Insulation between a motor coil and the steel tooth that it is wound on. Each tooth needs one at each side, so 1.44 million are needed a year.

- Tooth stack: 36 mm long. The tooth is 6 mm wide, from a shoe at 22.5 mm to a yoke at 32 mm from the motor's axis, with inside corners of 0.5 mm radius.
- The next tooth stands at 30° and has the same part on its side. Coils of different phases can lie side by side in the slot, fed from a 310 V pulsed supply.
- The tooth is wound first, in the open, and the slot is closed afterwards; no turn may then face the bare rotor.
- At least 2.5 mm of surface path from copper to iron at the stack's ends. End insulators there allow the part to stand that far proud.
- The winding may reach 135 °C.
- Every tenth of a millimetre is taken from the copper.

Copper room rules out a moulded wall, so this is film: a polyester (PET) laminate, DMD, 0.25 mm thick, cut on a steel-rule die and creased hot. It is 41 mm long, the 36 mm stack plus 2.5 mm at each end for the surface path.

In section it follows the iron along the shoe, up the tooth's flank and out along the yoke. A lip at the shoe turns 2.8 mm back into the slot. At the yoke a long flap runs down the middle of the slot toward the rotor.

Lip and flap stay open on their creases while the tooth is wound. Then the flap folds in and laps the lip, which closes the coil side off from the rotor. The neighbour does the same, so two films part the phases.

Temperature rules out plain PET film, which is usually rated for about 130 °C. The laminate is of class F, good for 155 °C, which leaves 20 °C over the winding's 135 °C.

CAD program (FreeCAD, mm):

```python
"""Slot liner. Creased beforehand; lip and flap are held open on their creases while the tooth is wound."""

import math
import FreeCAD as App
import Part
from FreeCAD import Vector

SLOTS = 12
SHEET = 0.5
SHEETS = 72
TOOTH_W = 6
SLOT_FLOOR = 32
SLOT_ROOT = 22.5
SLOT_R = 0.5
LINER_T, LINER_PROUD, LINER_LAP, LINER_PLAY = 0.25, 2.5, 2.8, 0.025  # over 2.5 of creepage to the iron, at the ends and at the lap
STACK_L = SHEETS * SHEET
SLOT_PITCH = 360 / SLOTS
LINER_L = STACK_L + 2 * LINER_PROUD


def tan(degrees):
    return math.tan(math.radians(degrees))


def outline(corners):
    """A face through corners (x, y) or (x, y, radius)."""
    points = [Vector(c[0], c[1], 0) for c in corners]
    bends = []
    for i, corner in enumerate(corners):
        p = points[i]
        if len(corner) == 2:
            bends.append((p,))
            continue
        radius = corner[2]
        back = (points[i - 1] - p).normalize()
        ahead = (points[(i + 1) % len(points)] - p).normalize()
        half = back.getAngle(ahead) / 2
        start = p + back * (radius / math.tan(half))
        middle = p + (back + ahead).normalize() * (radius / math.sin(half) - radius)
        end = p + ahead * (radius / math.tan(half))
        bends.append((start, middle, end))
    edges = []
    for i, bend in enumerate(bends):
        edges.append(Part.LineSegment(bends[i - 1][-1], bend[0]).toShape())
        if len(bend) == 3:
            edges.append(Part.Arc(*bend).toShape())
    return Part.Face(Part.Wire(edges))


def slot_side(x, gap=0):
    """Half a tooth's share of the ring at x from the axis, less a gap to the middle of the slot."""
    return x * tan(SLOT_PITCH / 2) - gap / math.cos(math.radians(SLOT_PITCH / 2))


FLAP_GAP = LINER_PLAY
LIP_GAP = 2 * LINER_PLAY + LINER_T


def liner_path(inset=0):
    """From the liner's lip round shoe, flank and yoke to its flap, which parts the phases and laps the lip to close the slot."""
    lip, root, floor, flap = SLOT_ROOT + LINER_LAP, SLOT_ROOT + inset, SLOT_FLOOR - inset, SLOT_ROOT + SLOT_R
    square, r = inset * math.sin(math.radians(SLOT_PITCH / 2)), SLOT_R - inset
    return [(lip + square, slot_side(lip + square, LIP_GAP + inset)), (root, slot_side(root, LIP_GAP + inset), r), (root, TOOTH_W / 2 + inset, r),
            (floor, TOOTH_W / 2 + inset, r), (floor, slot_side(floor, FLAP_GAP + inset), r), (flap + square, slot_side(flap + square, FLAP_GAP + inset))]


profile = outline(liner_path() + liner_path(LINER_T)[::-1])
liner = profile.translated(Vector(0, 0, -LINER_L / 2)).extrude(Vector(0, 0, LINER_L))

result = liner
Part.show(result)
```
